A car's 8 mm DC pin plugs into this socket, which carries 250 A continuously in an outdoor charging plug; each column has four, so 4,000 are needed a year. Measured from the front face of the plug's flange, the mouth must lie 22 mm ahead, because the earth socket at 25 has to make first and the pilots at 16 last; the plastic bore round it narrows from 16.1 at 4 behind the face to 15.1 at 43 ahead, and an O-ring of 13.5 x 1.5 must keep water from passing 1.5 to 3.5 behind the face. Two plates hold the socket lengthwise in a gap from 5 to 8 behind the face, within a ring of 19, the rear plate has a hole of 15.3, and behind it follow a temperature sensor's clip for a barrel of 15 and a stranded copper core of 70 mm².

The socket must grip a pin, carry 250 A and keep its spring when warm. CuCr1Zr conducts well and holds its strength in heat; silver keeps the contact resistance low. All its shapes are round, so I turn it, then saw two crossing slits of 0.8 to make four fingers.

The fingers' lips, 2.5 long, are bored to 7.9, which is 0.1 under the pin. Behind them the fingers are bored to 8.2, so their grip stays at the lips. Outside, the fingers are turned down to 11 and have over 2 mm of room to open. Their section is 0.785 x (11² - 8.2²) - 4 x 0.8 x 1.4 = 38 mm², so 250 A gives 6.6 A/mm².

A collar of 18 x 3 fills the gap between the plates. The O-ring's groove is 0.75 deep, which squeezes the cord by about 15%. The core is crimped into a bore of 11.5, 18 deep, and solid metal between the two bores stops water.

The model, in FreeCAD:

```python
"""Power contact."""

from math import radians, tan

import FreeCAD as App
import Part
from FreeCAD import Vector

X, Y, Z = Vector(1, 0, 0), Vector(0, 1, 0), Vector(0, 0, 1)
NOSE_T = 5
CORD = 1.5
RING_Z = (1.5, 3.5)
COLLAR, CRIMP_DEEP, SLIT, PINCH = 1.5, 18, 0.8, 0.1  # of the contacts
SOCKET_LIP, SOCKET_RELIEF = 2.5, 0.3  # the fingers grip the pin with their lips; behind these the bore is wider by the relief
CARRIER_Z = 8
CRIMP_END = 32


def turned(points):
    """Revolves a profile of (radius, z) about z."""
    profile = Part.makePolygon([Vector(x, 0, z) for x, z in points + points[:1]])
    return Part.Face(profile).revolve(Vector(0, 0, 0), Z, 360)


def bore(point, way, d, depth):
    """A blind hole that ends in the drill's point."""
    hole = Part.makeCylinder(d / 2, depth, point, way)
    return hole.fuse(Part.makeCone(d / 2, 0, d / 2 / tan(radians(59)), point + way * depth, way))


d, pin, crimp = 15, 8, 11.5  # contact, pin, crimp bore
reach, fingers = 22, 11  # reach, and size over the fingers
socket, tip, deep, slit, saw = pin - PINCH, -reach, reach - 3, 0.75 * reach, 63
r, root, (low, high) = d / 2, (d - CORD) / 2, RING_Z

contact = turned([(0, tip), (fingers / 2, tip), (fingers / 2, tip + deep), (r, tip + deep), (r, low), (root, low), (root, high), (r, high), (r, NOSE_T), (r + COLLAR, NOSE_T),
                  (r + COLLAR, CARRIER_Z), (r, CARRIER_Z), (r, CRIMP_END), (0, CRIMP_END)])
contact = contact.cut(bore(Vector(0, 0, tip), Z, socket, deep))
contact = contact.cut(Part.makeCylinder((socket + SOCKET_RELIEF) / 2, deep - SOCKET_LIP - 0.5, Vector(0, 0, tip + SOCKET_LIP)))
contact = contact.cut(Part.makeCone((socket + 1) / 2, socket / 2, 0.5, Vector(0, 0, tip)))
contact = contact.cut(bore(Vector(0, 0, CRIMP_END), Vector(0, 0, -1), crimp, CRIMP_DEEP))
for way in (X, Y):
    contact = contact.cut(Part.makeCylinder(saw / 2, SLIT, Vector(0, 0, tip + slit - saw / 2) - way * (SLIT / 2), way))

result = contact.removeSplitter()
Part.show(result)
```
